A roller chain, 06B-1, links upright shafts in a robot's lift, so it runs lying on its side. Its two long runs are 880 mm between shafts and would sag off the sprockets. Two guides support each run.

Datum: the base plate's top face, and the chain's pitch line seen from above. The chain's mid-plane is 30.35 mm up. Over its link plates it measures 10.72 mm in height and 8.2 across; its pins are 3.28 thick and 13.5 long, so they stick out below the plates.

The base has two M5 threads for each guide, 18 mm outboard of the pitch line and 220 mm apart. The guides' middles lie 190 mm either side of the run's middle, and the sprockets' teeth begin 415 mm from it. A bracket stands 62 mm outboard.

Chain speed is 0.34 m/s, and oil must not drip on the electronics below. Quantity: 800 a year.

The section is the same all along, and 800 guides use about 300 m a year, so an extruded acetal profile is sawn to 370 mm and drilled. Acetal slides on steel without oil.

The chain runs in an open groove, 0.4 mm clear of its link plates at each side. The groove's floor, 24.6 mm up, lies 0.4 under the lower plates and carries them as soon as they sag. The pins stick out 1.4 mm below the plates, so a relief 4.6 wide and 2.2 deep runs along the floor; without it the chain would ride on its pin ends.

The walls beside the groove are 4 mm thick. A foot 6 mm high reaches 28 mm outboard over the threads. Its holes are 6.6 mm for M5, so the guide can be lined up with the chain before the screws are tightened. At 370 long, two guides leave 10 mm between them and 40 mm to the sprockets.

CAD program (CadQuery, mm):

```python
"""Chain guide. The long runs of the chain lie on their link plates in its groove, in the plane of the teeth; the joining link's clip faces up."""

import cadquery as cq

ARM_T = 12.7
CLEAR = {3: 3.4, 4: 4.5, 5: 5.5, 6: 6.6, 8: 9, 10: 11}  # clearance holes, ISO 273 medium
TOP_Z = 328  # top of the chassis
BASE_TOP = TOP_Z + ARM_T
BLOCK_FLANGE_T = 8
BLOCK_TOP = BASE_TOP + BLOCK_FLANGE_T
TOOTH_W = 5.3
SPROCKET_L = 25
CHAIN_Z = BLOCK_TOP + SPROCKET_L - TOOTH_W / 2
CHAIN_W, CHAIN_H = 8.2, 10.72  # across and over the link plates
PIN_RELIEF = (4.6, 2.2)
CHAIN_GUIDE_L = 370
CHAIN_GUIDE_W = 17
CHAIN_GUIDE_FOOT = (28, 6)
CHAIN_PLAY = 0.4
CHAIN_GUIDE_HOLES = [(18, -110), (18, 110)]


def about(middle, size):
    return (middle - size / 2, middle + size / 2)


def chain_guide_section():
    """Outward from the chain's pitch line, and up from the lift base."""
    wall, groove, (toe, foot) = CHAIN_GUIDE_W / 2, CHAIN_W / 2 + CHAIN_PLAY, CHAIN_GUIDE_FOOT
    floor, top = about(CHAIN_Z - BASE_TOP, CHAIN_H + 2 * CHAIN_PLAY)
    half = [(wall, top), (groove, top), (groove, floor), (PIN_RELIEF[0] / 2, floor), (PIN_RELIEF[0] / 2, floor - PIN_RELIEF[1])]
    return [(-wall, 0), (toe, 0), (toe, foot), (wall, foot), *half, *[(-x, z) for x, z in half[::-1]]]


guide = cq.Workplane("XZ").polyline(chain_guide_section()).close().extrude(CHAIN_GUIDE_L / 2, both=True)
holes = cq.Workplane("XY").pushPoints(CHAIN_GUIDE_HOLES).circle(CLEAR[6] / 2).extrude(2 * CHAIN_GUIDE_FOOT[1], both=True)

result = guide.cut(holes)
```
